This housing carries a robot forearm's roll joint (J4) on the elbow joint (J3). Datum: J3's axis is z, and J4's axis runs along x at y 15, z 0. Both reducers have a Ø80 pilot and twelve M3 screws on 74 mm; J3's bears at z 36, J4's at x 53. J3's shaft ends in a 9 mm bearing from z 32 to 36. Behind J4's reducer sits a Ø64 carrier, bearing at x 48 with four M2.5 screws on 57.5 mm, and a Ø48 brake. J4's 40 mm motor lies at y −21.2; its plate bears at x 26 on M3 screws at y −29.2 and −13.2, z ±23.3. A hose hood, 34 × 57 mm, bears at z −38, centred on x 17, y 13. Motor, belt and plugs are reached from the rear. The plugs' holder bears at x −6 on M2.5 screws at y 17 and 39, z −27.5. J3's zero gauge has a pin for a 2.5 mm hole at x 31.1, y −31.1; J4's is 4 mm wide and enters at z 0, above J4's axis. Peak torque: 54 N m at J3, 34 at J4. Oil mist, IP54; 150 a year.

Two reducers at right angles and a motor have to share one stiff box. I cast it in A356 in sand, round a core that leaves through the open rear, and heat treat it to T6. A die would not pay at 150 a year.

The walls are about 5 mm above and below and 7 mm at the sides. Four sides are then milled, so the reducer seats don't depend on the casting.

J3's reducer sits 2 mm deep in a round ear, where its peak torque puts 54 / 0.037 / 12 = 122 N on each screw. J4's sits in a Ø86 collar, which leaves 3 mm of wall round the pilot. Both seats have room for an O-ring. The ear hangs 36.5 mm out behind the rear face, so the core must also shape its underside, or the pattern won't leave the sand.

Two cast ledges carry the motor plate. The rear is faced at x −6 for a cover on four M2.5 screws. The hood's pad has a window 18 mm wide for the plugs. Two small bosses on top have M3 threads.

The model, in build123d:

```python
"""Elbow."""

import math
from collections import namedtuple
from functools import cache
from build123d import *

ELBOW_OFFSET = 15
STOCK = 2  # on cast faces that are machined; the motor ledges have 1.5
DRAFT = 1  # degrees, on the cast outside
LEAD_IN = 0.4
PILOT = 0.01  # play of the J3 shaft's end bearing in its seat
O_CORD, O_DEPTH, O_WIDTH = 1.5, 1.15, 2
FLOAT = 0.5  # end play of a shaft's second bearing
ZERO_SLOT, MARK_DEEP = 4, 8  # one 4 mm gauge enters J4's zero marks, here and on the forearm
PITCH = {2.5: 0.45, 3: 0.5, 4: 0.7, 5: 0.8, 16: 1.5}
Hat = namedtuple("Hat", "d out ring high gear teeth ring_pcd ring_m out_pcd out_m out_n")
HAT20 = Hat(92, 70, 18, 27, 51, 8, 84, 3, 62, 3, 16)
HAT17 = Hat(80, 60, 15, 25, 43, 7, 74, 3, 54, 3, 16)
RING_SCREWS = 12
MOTOR_PLATE = 5
B684 = (4, 9, 4)
LEAD_NOTCH = 10
HOOD_WINDOW = 18
HOOD_FLANGE = (34, 57)
HOOD_WAYS, HOOD_SCREWS = [(0, 13), (0, -13)], [(x * 13, y * 24.5) for x in (-1, 1) for y in (-1, 1)]  # power and encoders
J2_MOUNT = 34
ARM_SEAT = J2_MOUNT + HAT20.high
J3_MOUNT = ARM_SEAT - HAT17.high
ELBOW_SEAM, ELBOW_FRONT, ELBOW_TOP, ELBOW_BOTTOM, ELBOW_CHIN = -6, 47, 57, -50, 11
ELBOW_HALF, ELBOW_EDGE_R, ELBOW_ROOM_HALF, ELBOW_WALL = 35, 14, 28, 5.3
EAR_R, EAR_FACE, EAR_UNDER = 42.5, 38, 31
J3_MARK_R, J3_MARK_ANGLE, J3_MARK_D = 44, -45, 2.5
COLLAR_D, COLLAR_END = 86, 64
USER_BOSSES, USER_BOSS_TOP = (4, 26), 60.5
ELBOW_COVER_SCREWS = [(y, z * 17) for y in (52.5, -47) for z in (-1, 1)]
ELBOW_HOOD, HOOD_PAD = (17, 13), -38
HOLDER_SCREWS = [(17, -27.5), (39, -27.5)]
J4_MARK_R, J4_NOTCH_R = 44, 25  # the zero grooves, and the notch that lets the brake's lead through the bore
J4_MOUNT = 53
J4_CARRIER_D, J4_CARRIER_END, J4_CARRIER_PCD, J4_BORE, HAT17_O_RING = 64, 48, 57.5, 51, 64
J4_MOTOR_Y, J4_MOTOR_FACE = -21.2, 21
J4_PLATE_SCREWS = [(J4_MOTOR_Y + y, z * 23.3) for y in (-8, 8) for z in (-1, 1)]


def polar(r, degrees, centre=(0, 0)):
    return (centre[0] + r * math.cos(math.radians(degrees)), centre[1] + r * math.sin(math.radians(degrees)))


def circle_of(pcd, count, start=0, centre=(0, 0)):
    return [polar(pcd / 2, start + 360 * k / count, centre) for k in range(count)]


def moved(points, by):
    return [(x + by[0], y + by[1]) for x, y in points]


ALONG_X = Rot(0, 90, 0)
WAYS = {"+X": (1, 0, 0), "-X": (-1, 0, 0), "+Y": (0, 1, 0), "-Y": (0, -1, 0), "+Z": (0, 0, 1), "-Z": (0, 0, -1)}
LOW = (Align.CENTER, Align.CENTER, Align.MIN)


def spot(way, level, point):
    """A point of the face that looks that way: (y, z) on an X face, (x, z) on a Y face, (x, y) on a Z face."""
    u, v = point
    return {"X": (level, u, v), "Y": (u, level, v), "Z": (u, v, level)}[way[1]]


def spots(way, level, points):
    return [Location(Plane(spot(way, level, p), z_dir=WAYS[way])) for p in points]


Holes = namedtuple("Holes", "way level points d depth through m thread sink counter reamed")


def drilled(d, way, level, points, depth, through=True, sink=0, counter=None, reamed=False):
    return Holes(way, level, points, d, depth, through, 0, 0, sink, counter, reamed)


def tapped(m, way, level, points, thread, through=False):
    return Holes(way, level, points, round(m - PITCH[m], 2), thread + (0 if through else 2 * PITCH[m]), through, m, thread, 0, None, False)


def drill(*rows):
    """Cuts rows of holes in the part that is being built. Threads are plain; a blind hole ends in the drill's point."""
    for row in rows:
        r = row.d / 2
        mouth = [(r, 0)]
        if row.m:
            mouth = [(row.m / 2, 0), (row.m / 2, -row.thread)] + ([] if row.through else [(r, -row.thread)])
        elif row.sink:
            mouth = [(row.sink / 2, 0), (r, r - row.sink / 2)]
        elif row.counter:
            mouth = [(row.counter[0] / 2, 0), (row.counter[0] / 2, -row.counter[1]), (r, -row.counter[1])]
        end = [] if row.m and row.through else [(r, -row.depth)]
        tip = 0 if row.through else r / math.tan(math.radians(70))
        tool = revolved([(0, 0), *mouth, *end, (0, -row.depth - tip)])
        with Locations(*spots(row.way, row.level, row.points)):
            add(tool, mode=Mode.SUBTRACT)


def revolved(points):
    with BuildPart() as part:
        with BuildSketch(Plane.XZ):
            with BuildLine():
                Polyline(*points, close=True)
            make_face()
        revolve(axis=Axis.Z)
    return part.part


def rod(d, way, start, end, points=((0, 0),), mode=Mode.ADD):
    """Cylinders between two levels of an axis."""
    with Locations(*spots("+" + way[-1], min(start, end), points)):
        Cylinder(d / 2, abs(end - start), align=LOW, mode=mode)


def bore(d, way, start, end, points=((0, 0),)):
    rod(d, way, start, end, points, Mode.SUBTRACT)


def seat(d, way, mouth, floor, point=(0, 0)):
    """A bore with a lead-in at its mouth."""
    depth = abs(mouth - floor)
    tool = revolved([(0, 0), (d / 2 + LEAD_IN, 0), (d / 2, -LEAD_IN), (d / 2, -depth), (0, -depth)])
    with Locations(*spots(way, mouth, [point])):
        add(tool, mode=Mode.SUBTRACT)


def o_groove(ring, way, level, point=(0, 0)):
    """Face groove for an O-ring of that bore."""
    r = (ring + O_CORD) / 2
    tool = revolved([(r - O_WIDTH / 2, 0), (r + O_WIDTH / 2, 0), (r + O_WIDTH / 2, -O_DEPTH), (r - O_WIDTH / 2, -O_DEPTH)])
    with Locations(*spots(way, level, [point])):
        add(tool, mode=Mode.SUBTRACT)


def block(xs, ys, zs, mode=Mode.ADD):
    with Locations((min(xs), min(ys), min(zs))):
        Box(abs(xs[1] - xs[0]), abs(ys[1] - ys[0]), abs(zs[1] - zs[0]), align=Align.MIN, mode=mode)


def laid(sketch, way, level):
    """A sketch on a face of an axis, in that face's coordinates."""
    return {"X": Plane.YZ.offset(level), "Y": Plane.XZ.offset(-level), "Z": Plane.XY.offset(level)}[way[-1]].from_local_coords(sketch)


def prism(sketch, way, start, end, mode=Mode.ADD, taper=0):
    """Extrudes a sketch between two levels of an axis; with taper it narrows toward the end."""
    along = Vector(WAYS["+" + way[-1]]) * math.copysign(1, end - start)
    for face in laid(sketch, way, start).faces():
        extrude(face if face.normal_at().dot(along) > 0 else -face, amount=abs(end - start), taper=taper, mode=mode)


def drafted(sketch, way, half):
    """A sketch on the parting, drawn to both sides with draft."""
    with BuildPart() as part:
        prism(sketch, way, 0, half, taper=DRAFT)
        prism(sketch, way, 0, -half, taper=DRAFT)
    return part.part


def panel(us, vs, radius=0):
    with BuildSketch() as sketch:
        with Locations((sum(us) / 2, sum(vs) / 2)):
            size = abs(us[1] - us[0]), abs(vs[1] - vs[0])
            RectangleRounded(*size, radius) if radius else Rectangle(*size)
    return sketch.sketch


def outline(*corners):
    """A polygon through (u, v) or (u, v, corner radius)."""
    with BuildSketch() as sketch:
        with BuildLine():
            Polyline(*[c[:2] for c in corners], close=True)
        make_face()
        for corner in corners:
            if len(corner) > 2:
                fillet(sketch.vertices().sort_by_distance((*corner[:2], 0))[0], corner[2])
    return sketch.sketch


def corners_of(sketch):
    """The vertices at which a sketch's outline has a kink."""
    found = []
    for wire in sketch.wires():
        for vertex in wire.vertices():
            at = Vector(vertex)
            ways = [e.tangent_at(t) * (1 - 2 * t) for e in wire.edges() for t in (0, 1) if (e.position_at(t) - at).length < 1e-4]
            if len(ways) == 2 and ways[0].dot(ways[1]) > -0.9998:
                found.append(vertex)
    return found


def belt_line(wheels):
    """The outline of a band round wheels (x, y, r), taken anticlockwise; a negative r presses on it from outside."""
    runs = []
    for (x0, y0, r0), (x1, y1, r1) in zip(wheels, wheels[1:] + wheels[:1]):
        normal = math.degrees(math.atan2(y1 - y0, x1 - x0) - math.acos((r0 - r1) / math.hypot(x1 - x0, y1 - y0)))
        runs.append((polar(r0, normal, (x0, y0)), polar(r1, normal, (x1, y1)), polar(1, normal + 90)))
    with BuildSketch() as sketch:
        with BuildLine():
            for (start, end, heading), (following, _, _) in zip(runs, runs[1:] + runs[:1]):
                Line(start, end)
                TangentArc(end, following, tangent=heading)
        make_face()
    return sketch.sketch


def scallop(point, outward, r):
    """A slot that starts with a round end at the point and runs outward."""
    with BuildSketch() as sketch:
        with Locations(polar(10, outward, point)):
            SlotCenterToCenter(20, 2 * r, rotation=outward)
    return sketch.sketch


def zero_slot(point, outward):
    return scallop(point, outward, ZERO_SLOT / 2)


def ring_holes(hat, start):
    return circle_of(hat.ring_pcd, RING_SCREWS, start)


def hood_slot(d, centre=(0, 0)):
    """The outline round a hood's two ways."""
    return belt_line([(*way, d / 2) for way in moved(HOOD_WAYS, centre)])


def hood_flange(centre=(0, 0), grow=0):
    return panel(*[(middle - size / 2 - grow, middle + size / 2 + grow) for middle, size in zip(centre, HOOD_FLANGE)], 4 + grow)


J3_END_BEARING = J3_MOUNT - B684[2]
J4_CENTRE = (ELBOW_OFFSET, 0)


def across(points, y=0):
    """Points of a round piece on J4's axis, as (y, z) of the elbow; y is where that axis lies."""
    return [(y + v, -u) for u, v in points]


J3_RING_HOLES = J4_RING_HOLES = ring_holes(HAT17, 0)
J4_CARRIER_SCREWS = circle_of(J4_CARRIER_PCD, 4, 45)
ELBOW_ROOM_FRONT = ELBOW_FRONT - 5
CARRIER_PADS = ELBOW_ROOM_FRONT - 2.5  # keep the carrier's threads blind
LEDGE_FACE, LEDGE_INNER, LEDGE_TOP, LEDGE_END = J4_MOTOR_FACE + MOTOR_PLATE, 19.5, J4_MOTOR_Y + 13, 36
J4_TIP_AT, J4_TIP_FACE_D = (J4_MOTOR_Y, 0), 24  # the wall is faced in front of the motor's shaft
J4_MARK, J4_NOTCH = (ELBOW_OFFSET + J4_MARK_R, 0), (ELBOW_OFFSET + J4_NOTCH_R, 0)
ELBOW_HOLES = [
    tapped(3, "+Z", J3_MOUNT, [p for p in J3_RING_HOLES if p[0] > ELBOW_SEAM], 5.8),
    tapped(3, "+Z", J3_MOUNT, [p for p in J3_RING_HOLES if p[0] < ELBOW_SEAM], J3_MOUNT - EAR_UNDER, through=True),
    drilled(J3_MARK_D, "+Z", EAR_FACE, [polar(J3_MARK_R, J3_MARK_ANGLE)], 4, through=False),  # takes the pin of the J3 zero gauge
    tapped(3, "+X", J4_MOUNT, across(J4_RING_HOLES, ELBOW_OFFSET), 7.8),
    tapped(3, "-Z", HOOD_PAD, moved(HOOD_SCREWS, ELBOW_HOOD), 7),
]
ELBOW_JIG_HOLES = [
    tapped(2.5, "+X", J4_CARRIER_END, across(J4_CARRIER_SCREWS, ELBOW_OFFSET), 4.8),
    tapped(2.5, "-X", ELBOW_SEAM, ELBOW_COVER_SCREWS + HOLDER_SCREWS, 6.8),
    tapped(3, "-X", LEDGE_FACE, J4_PLATE_SCREWS, 6),
    tapped(3, "+Y", USER_BOSS_TOP, [(x, 0) for x in USER_BOSSES], 5),
]


def elbow_room_section():
    return panel((ELBOW_BOTTOM + ELBOW_WALL, ELBOW_TOP - ELBOW_WALL), (-ELBOW_ROOM_HALF, ELBOW_ROOM_HALF), 8.5)


def ear_outline():
    """The pad on the elbow's +z side, on which the J3 reducer sits."""
    with BuildSketch() as sketch:
        Circle(EAR_R)
        add(panel((0, ELBOW_FRONT - 1), (-34, 25.5), 2))
        fillet(corners_of(sketch), 3)
    return sketch.sketch


@cache
def elbow_pattern():
    """The elbow's outside, as poured."""
    rear, lean = ELBOW_SEAM - STOCK, ELBOW_HALF * math.tan(math.radians(DRAFT))
    end = COLLAR_END + STOCK
    section = outline((ELBOW_BOTTOM, 0), (ELBOW_BOTTOM + lean, -ELBOW_HALF, ELBOW_EDGE_R), (ELBOW_TOP - lean, -ELBOW_HALF, ELBOW_EDGE_R),
                      (ELBOW_TOP, 0), (ELBOW_TOP - lean, ELBOW_HALF, ELBOW_EDGE_R), (ELBOW_BOTTOM + lean, ELBOW_HALF, ELBOW_EDGE_R))
    side = outline((rear - 0.6, ELBOW_BOTTOM - 9), (ELBOW_FRONT - ELBOW_CHIN - 9, ELBOW_BOTTOM - 9), (ELBOW_FRONT, ELBOW_BOTTOM + ELBOW_CHIN, 8), (ELBOW_FRONT, ELBOW_TOP + 9), (rear - 0.6, ELBOW_TOP + 9))
    with BuildPart() as collar_part:
        with Locations(Pos(0, ELBOW_OFFSET) * ALONG_X):
            add(revolved([(0, ELBOW_ROOM_FRONT), (COLLAR_D / 2 - 3, ELBOW_ROOM_FRONT), (COLLAR_D / 2, ELBOW_FRONT + 1), (COLLAR_D / 2, end + 1), (0, end + 1)]))
        add(drafted(panel((0, end + 0.8), (-60, 80)), "Z", COLLAR_D / 2 + 1), mode=Mode.INTERSECT)
    with BuildPart() as pattern:
        prism(section, "X", rear - 1, ELBOW_FRONT + 1)
        add(drafted(side, "Z", ELBOW_HALF + 1), mode=Mode.INTERSECT)
        add(collar_part.part)
        add(drafted(panel((ELBOW_FRONT - 2, end - 0.3), (ELBOW_OFFSET, ELBOW_TOP + 2.3), 1), "Z", 5))  # J4 zero mark
        add(drafted(panel((ELBOW_FRONT - 2, end - 0.3), (ELBOW_OFFSET - 47, ELBOW_OFFSET), 1), "Z", 7))
        prism(ear_outline(), "Z", EAR_UNDER, EAR_FACE, taper=DRAFT)
        prism(hood_flange(ELBOW_HOOD, 1.5), "Z", 1 - ELBOW_HALF, HOOD_PAD - STOCK, taper=DRAFT)
        for x in USER_BOSSES:
            with Locations(*spots("+Y", ELBOW_TOP - 2, [(x, 0)])):
                Cone(4.2, 3.5, USER_BOSS_TOP - ELBOW_TOP + 2, align=LOW)
    return pattern.part


@cache
def elbow_core():
    """The room inside, with the J4 bore; it leaves the motor ledges and the screw bosses."""
    with BuildPart() as core:
        prism(elbow_room_section(), "X", ELBOW_SEAM - 4, ELBOW_ROOM_FRONT)
        fillet(core.faces().sort_by(Axis.X)[-1].edges(), 3)
        prism(outline((ELBOW_ROOM_FRONT - 15, ELBOW_BOTTOM), (ELBOW_FRONT, ELBOW_BOTTOM), (ELBOW_FRONT, ELBOW_BOTTOM + 20)), "Z", -40, 40, Mode.SUBTRACT)
        for side in (1, -1):
            block((LEDGE_FACE - 1.5, LEDGE_END), (ELBOW_BOTTOM, LEDGE_TOP), (side * LEDGE_INNER, side * ELBOW_HALF), Mode.SUBTRACT)
        bore(8.4, "X", ELBOW_SEAM - 4, ELBOW_SEAM + 11, ELBOW_COVER_SCREWS)
        bore(6.4, "X", ELBOW_SEAM - 4, ELBOW_SEAM + 11, HOLDER_SCREWS)
        bore(J4_TIP_FACE_D - 4, "X", ELBOW_ROOM_FRONT - STOCK, ELBOW_ROOM_FRONT, [J4_TIP_AT])
        bore(8, "X", CARRIER_PADS, ELBOW_ROOM_FRONT, across(J4_CARRIER_SCREWS, ELBOW_OFFSET))
        rod(J4_BORE - 2 * STOCK, "X", ELBOW_ROOM_FRONT - 1, J4_MOUNT + STOCK, [J4_CENTRE])
        rod(HAT17.d - 2 * STOCK, "X", J4_MOUNT + STOCK, COLLAR_END + 4, [J4_CENTRE])
    return core.part


def seam_face():
    """What is faced at the seam: all but the root of the ear."""
    with BuildSketch() as sketch:
        Rectangle(160, 120)
        add(panel((-EAR_R - 0.2, EAR_R + 0.2), (EAR_UNDER - 0.1, EAR_FACE + 1)), mode=Mode.SUBTRACT)
    return sketch.sketch


def ledge_face():
    """The cut that faces the ledges; it also takes off whatever the core leaves in the way of the J4 motor and its plate."""
    return panel((ELBOW_BOTTOM + 7.4, LEDGE_TOP + 9), (0.2 - ELBOW_ROOM_HALF, ELBOW_ROOM_HALF - 0.2), 8.5)


@cache
def make_elbow():
    with BuildPart() as elbow:
        add(elbow_pattern())
        add(elbow_core(), mode=Mode.SUBTRACT)
        prism(seam_face(), "X", -EAR_R - 1, ELBOW_SEAM, Mode.SUBTRACT)
        prism(ledge_face(), "X", ELBOW_SEAM, LEDGE_FACE, Mode.SUBTRACT)
        bore(J4_TIP_FACE_D, "X", ELBOW_ROOM_FRONT - STOCK, ELBOW_ROOM_FRONT, [J4_TIP_AT])
        prism(hood_flange(ELBOW_HOOD, 2), "Z", HOOD_PAD - STOCK, HOOD_PAD, Mode.SUBTRACT)
        prism(hood_slot(HOOD_WINDOW, ELBOW_HOOD), "Z", HOOD_PAD, 1 - ELBOW_ROOM_HALF, Mode.SUBTRACT)
        block((COLLAR_END, COLLAR_END + 5), (-60, 80), (-60, 60), Mode.SUBTRACT)
        seat(HAT17.d, "+X", COLLAR_END, J4_MOUNT, J4_CENTRE)
        bore(HAT17_O_RING + 2 * O_WIDTH, "X", J4_MOUNT - O_DEPTH, J4_MOUNT, [J4_CENTRE])
        bore(J4_CARRIER_D, "X", J4_CARRIER_END, J4_MOUNT, [J4_CENTRE])
        bore(J4_BORE, "X", CARRIER_PADS - 1, J4_CARRIER_END, [J4_CENTRE])
        prism(scallop(J4_NOTCH, 180, LEAD_NOTCH / 2), "X", CARRIER_PADS - 1, J4_CARRIER_END, Mode.SUBTRACT)
        prism(zero_slot(J4_MARK, 0), "X", COLLAR_END - MARK_DEEP, COLLAR_END, Mode.SUBTRACT)
        seat(HAT17.d, "+Z", EAR_FACE, J3_MOUNT)
        o_groove(HAT17_O_RING, "+Z", J3_MOUNT)
        seat(B684[1] + PILOT, "+Z", J3_MOUNT, J3_END_BEARING - FLOAT)
        drill(*ELBOW_HOLES, *ELBOW_JIG_HOLES)
    return elbow.part


result = make_elbow()
```
